- Job: carries a guide roller's push from a tank wall into the foot of a trolley's outer leg. 40 a year.
- Datum: the leg's vertical centre line. The arm runs from there toward the wall, which is 650 mm away.
- At the datum it meets two neighbours: the leg, 100 mm square, standing on top of the corner, and a cross beam, 100 wide × 180 high with 4 mm wall, arriving at right angles with its end cut at 45°.
- The roller's holder, 100 mm high, lies against the arm's outboard side at mid-height, from 210 mm to 440 mm from the datum. That side is 50 mm from the arm's centre line.
- A 3 mm plate is welded over the arm's free end. It has a 6 mm hole, which vents and drains the arm.
- Load: 28 kN along the arm, away from the wall, acting 110 mm outboard of its centre line. This is a rare shock.
- Stay 150 mm clear of the wall. Outdoors, among abrasive dust.

The arm has to turn a corner with the cross beam, so I use the beam's own section, 100 × 180 × 4 mm S355 tube, and cut the end at 45°. The two profiles then meet wall to wall and weld all round. The leg stands on the joint.

The roller pushes off centre: 28 kN × 0.11 m = 3.1 kN m of sideways bending. Over the tube's 75 cm³ that is 41 MPa, and the direct push over 2,135 mm² adds 13. At 54 MPa of 355 the arm is lightly loaded; the matching joint sets its section, not strength.

It measures 380 mm from the corner to its square-cut end, which gives the holder 170 mm of side wall to be welded along and leaves 270 mm to the tank.

Two saw cuts make the part. There are no holes.

CAD program (CadQuery, mm):

```python
"""Lower arm.

The origin is halfway along the centre line, so the leg's centre line is at x = -190.
+x points to the tank wall, -y outboard and z up.
"""

import math
import cadquery as cq

TUBE = 100
FRONT_X = -650
BEAM_H, BEAM_WALL = 180, 4
ARM_END_X = -270

LOWER_ARM_L = ARM_END_X - FRONT_X
w = TUBE
h = BEAM_H
wall = BEAM_WALL
length = LOWER_ARM_L
start = 45
end = 0
corner = 2 * wall

bore = (
    cq.Workplane("XY")
    .box(length + 2 * w, w - 2 * wall, h - 2 * wall)
    .edges("|X")
    .fillet(corner - wall)
)
tube = cq.Workplane("XY").box(length + 2 * w, w, h).edges("|X").fillet(corner).cut(bore)

# Plan outline with the mitred ends, wider than the tube
start_dx = w * math.tan(math.radians(start))
end_dx = w * math.tan(math.radians(end))
outline = (
    cq.Workplane("XY")
    .polyline(
        [
            (-length / 2 - start_dx, -w),
            (length / 2 - end_dx, -w),
            (length / 2 + end_dx, w),
            (-length / 2 + start_dx, w),
        ]
    )
    .close()
    .extrude(h, both=True)
)

result = tube.intersect(outline)
```
